An autopilot needs a quiet place in a drone whose rotors turn at 77 Hz and more. This piece carries it on four soft mounts.
- Autopilot: 38 × 55 × 16 mm, 40 g, flat underneath, held by double-sided foam tape. Cable sockets on all four sides must stay free.
- Mounts: silicone, 8 mm across, 0.5 N/mm each, with M3 threads at the top on a 45 mm square centred under the autopilot.
- The mounted mass should bounce near 30 Hz, well below the rotors.
- Everything lifts out through a 96 mm square hatch.
- Inside the hull, with unfiltered air. 50 a year.

The mass on the mounts sets the bounce. Four mounts give 2 N/mm together, and for 30 Hz they want about 55 g. The autopilot weighs 40 g, so tray and screws may come to about 15 g.

A 54 × 56 mm plate of 1.5 mm 6061 with an 18 × 30 mm window weighs about 10 g, and screws and cable plugs add a few grams. The window lies under the middle of the autopilot, so a broad rim is left for the tape.

The 45 mm hole square just suits the autopilot's width: an M3 button head reaches to 19.65 mm from the middle, and the case ends at 19 mm. The corners are rounded by 4.5 mm. The piece is flat, so it is laser-cut and tumbled, with no bends or threads.

The model, in CadQuery:

```python
"""Autopilot tray."""

import cadquery as cq

CLEAR = {3: 3.4, 4: 4.5}  # clearance holes for M3 and M4
BOARD_HOLES = 45
PILOT_TRAY = (54, 56)
PILOT_TRAY_T = 1.5

window = cq.Workplane("XY").rect(18, 30).extrude(PILOT_TRAY_T).edges("|Z").fillet(5)

tray = (
    cq.Workplane("XY")
    .rect(*PILOT_TRAY)
    .extrude(PILOT_TRAY_T)
    .edges("|Z")
    .fillet(4.5)
    .cut(window)
    .faces(">Z")
    .workplane(origin=(0, 0, PILOT_TRAY_T))
    .rarray(BOARD_HOLES, BOARD_HOLES, 2, 2)
    .hole(CLEAR[3])
)

result = tray
```
